- Ties together the left and right sides of a welded machine table that carries vibrating feeders.
- It fits between upright faces 700 mm apart. These belong to 50 mm square legs or to side rails 50 mm wide.
- A 20 mm steel top lies on the upper rails. A 6 mm shelf lies on the lower ones.
- Worst load: a bowl feeder of about 100 kg, taken as if one rail carried it all at mid-span. It shakes at 100 Hz by less than 1 mm.
- The table must not sag visibly, because a loader on it is aligned to a die.
- 80 a year.

Stiffness decides here, more than strength. A 50 x 50 x 3 mm square tube has a second moment of about 200,000 mm⁴. With 1 kN in the middle of 700 mm, its ends taken as free to turn, it sags 0.17 mm at about 22 N/mm². Welded ends and the 20 mm top reduce both.

The 50 mm section also matches the legs and side rails, so faces lie flush and the welds run along plain edges. Both ends are cut square at 700 mm, with no notches or holes.

S235 hollow section is cheap, welds well and needs only a saw. The rail is painted with the finished table.

The model, in build123d:

```python
"""Table cross rail."""

from functools import cache
from build123d import *

def box_tube(width, height, wall, length):
    """Rectangular hollow section along z."""
    with BuildSketch() as section:
        RectangleRounded(width, height, 2 * wall)
        RectangleRounded(width - 2 * wall, height - 2 * wall, wall, mode=Mode.SUBTRACT)
    extrude(section.sketch, length)


TABLE_TUBE = 50
TABLE_LEFT = -125
TABLE_RIGHT = 625


def table_rail(start, end):
    box_tube(TABLE_TUBE, TABLE_TUBE, 3, end - start - TABLE_TUBE)


@cache
def make_table_cross_rail():
    with BuildPart() as piece:
        table_rail(TABLE_LEFT, TABLE_RIGHT)
    return piece.part


result = make_table_cross_rail()
```
